The upright steering column of a walk-behind machine needs a guide near its top, where the operator's pushes on the handle arrive as side load.

- Column: steel tube, 35 mm outside, zinc plated. It turns 84 degrees each way, by hand.
- Support: horizontal steel plate, 10 thick, powder coated, with a 45.2 mm hole round the column.
- A steering arm turns with the column; its underside is 22 mm above the plate.
- Other steelwork stands 40 mm from the column's axis.
- Side load: about 450 N, from a 200 N push at the grips.
- Dust and rain, no greasing.
- It drops in from above before the column is fitted.
- One per machine, 150 a year.

Slow turning, dirt and no grease point to a plain plastic bearing. Acetal takes up little water, so its bore stays true in the rain, and at 150 a year turning it from rod is cheaper than a mould.

A spigot of 44.8 mm fills the plate's hole over the full 10 mm. Above it a collar of 56 mm rests on the plate and keeps the bush from falling through. The collar is 21 mm high and stops 1 mm below the steering arm. The bush can't climb out once the arm is on, so it needs no screw or glue.

The bore is 35.5 mm, half a millimetre over the column, so it steadies the column without forcing it out of line with the bearings below. It is 31 mm long: 450 N on 35 x 31 mm is only 0.4 MPa.

CAD program (CadQuery, mm):

```python
"""Column bush. Z points up from the underside of the support plate; GUIDE_Z (that underside) and ARM_Z (the arm's) are heights above the floor."""

import cadquery as cq

PLATE = 10                                    # thickness of the support plate
COLUMN_OD = 35
GUIDE_Z, GUIDE_D = 800, 45
ARM_Z = 832

r, bore, top = GUIDE_D / 2 - 0.1, COLUMN_OD / 2 + 0.25, ARM_Z - GUIDE_Z - 1
bush = (
    cq.Workplane("XZ")
    .polyline([(bore, 0), (r - 1, 0), (r, 1), (r, PLATE), (28, PLATE), (28, top - 1), (27, top), (bore, top)])
    .close()
    .revolve(360, (0, 0, 0), (0, 1, 0))
)

result = bush
```
